- Connects a sheet-metal propeller to its ball bearing on a garden wind spinner.
- Datum: the bearing's rear face, z = 0, forward positive.
- Bearing: 3 × 10 × 4 mm. The outer ring turns with this part; the inner ring stands still.
- Behind the bearing a fixed sleeve, 5 mm thick, runs back along the axis and must not be touched.
- Propeller: stainless, 0.6 mm thick, flat in the middle, with an 8.1 mm hole. It sits behind z = 0.
- The engine's front edge is at z = −5; everything that turns keeps 3 mm away.
- Wind pushes the propeller aft with up to 1 N.
- Rain, and thousands of turns a minute.
- Quantity: 9,000 a year.

Propeller and bearing both have to run true, so I turn their seats on one piece of 304 bar.

The bearing slips from the front into a 10.02 mm seat, 4 mm deep, and is held with retaining compound. The 1 N thrust spreads over 126 mm², under 0.01 MPa. A 0.8 mm web closes the seat behind and stops the hub from coming off forward. Its 6.4 mm bore clears the sleeve by 0.7 mm all round.

The propeller lies against the rear of a 14 mm ring. An 8 mm skirt with a 0.8 mm wall passes through its hole and is spread to 9 mm behind it, which leaves a lip 0.4 mm high. That lip ends at z = −1.8, 3.2 mm ahead of the engine. The spreading is done before the bearing goes in, so no press force reaches the balls.

The front rims are chamfered 0.2 mm, which also leads the bearing in.

The model, in CadQuery:

```python
"""Hub."""

import cadquery as cq

BLADE_T = 0.6
BEARING_D = 10
BEARING_W = 4
RING_D, RING_H, HUB_D, HUB_CHAMFER = 14, 2, 11.6, 0.2
SEAT_D, HUB_WEB, HUB_BORE = BEARING_D + 0.02, 0.8, 6.4  # the outer ring slips in against the web, on retaining compound
SKIRT_D, STAKED_D, STAKED_H = 8, 9, 0.4  # behind the web, spread over the propeller before the bearing goes in
staked = True

hub = cq.Workplane("XY").circle(HUB_D / 2).extrude(BEARING_W)
ring = (
    cq.Workplane("XY", origin=(0, 0, -HUB_WEB))
    .circle(RING_D / 2)
    .extrude(RING_H)
    .faces(">Z")
    .edges()
    .chamfer(HUB_CHAMFER)
)
skirt = cq.Workplane("XY", origin=(0, 0, -HUB_WEB)).circle(SKIRT_D / 2).extrude(-BLADE_T)
outside = STAKED_D if staked else SKIRT_D
rim = (
    cq.Workplane("XY", origin=(0, 0, -HUB_WEB - BLADE_T))
    .circle(outside / 2)
    .extrude(-STAKED_H * (STAKED_D**2 - HUB_BORE**2) / (outside**2 - HUB_BORE**2))
)

result = (
    hub.union(ring)
    .union(skirt)
    .union(rim)
    .faces(">Z")
    .workplane(origin=(0, 0, BEARING_W))
    .cboreHole(HUB_BORE, SEAT_D, BEARING_W)
    .faces(">Z")
    .edges()
    .chamfer(HUB_CHAMFER)
)
```
